Each pole of a 2000 A breaker needs a facing on the end of its fixed copper bar, where the moving fingers press. The bar's end is 60 mm wide and 20 high; take its centre as datum.

Eight silver-faced fingers stand side by side at 7.6 mm pitch. Each touches with a crown 6 mm wide and 12 high, with its middle 2 mm below the datum. The crown has a 20 mm radius and rolls a little as it lands. Each finger presses with about 74 N and carries 250 A continuously. Other contacts above these close first and open last, so this one should see no arc in normal switching.

Finger and facing together may lose 1.6 mm before the pole is due for replacement. The joint to the bar must carry the full current. We need 12,000 a year.

Low, steady contact resistance matters here more than resistance to arcing, since other contacts take the arc. Silver-nickel suits that, and it can be brazed to copper over its whole back.

The eight tips span 7 × 7.6 + 6 = 59.2 mm, so one pad 60 mm wide serves them all and lines up with the bar's edges. It is 12 mm high, like the crowns. Covering all 20 mm of the bar's height would use two thirds more silver alloy for no contact.

Thickness is 3 mm. Even if the pad took all of the 1.6 mm of wear, 1.4 mm would remain above the braze.

The pad is a plain block, pressed from powder and sintered. That wastes almost none of a costly material. The face stays flat, because the fingers bring the crown.

The model, in FreeCAD:

```python
"""Fixed contact. The origin is the middle of its brazed back, 2 mm below the centre of the bar's end; y points up, and z towards the fingers."""

import FreeCAD as App
import Part
from FreeCAD import Vector

BAR_W = 60
CONTACT_T = 3
TIP_LENGTH = 12

# A flat piece on z = 0.
result = Part.makeBox(BAR_W, TIP_LENGTH, CONTACT_T, Vector(-BAR_W / 2, -TIP_LENGTH / 2, 0))
Part.show(result)
```
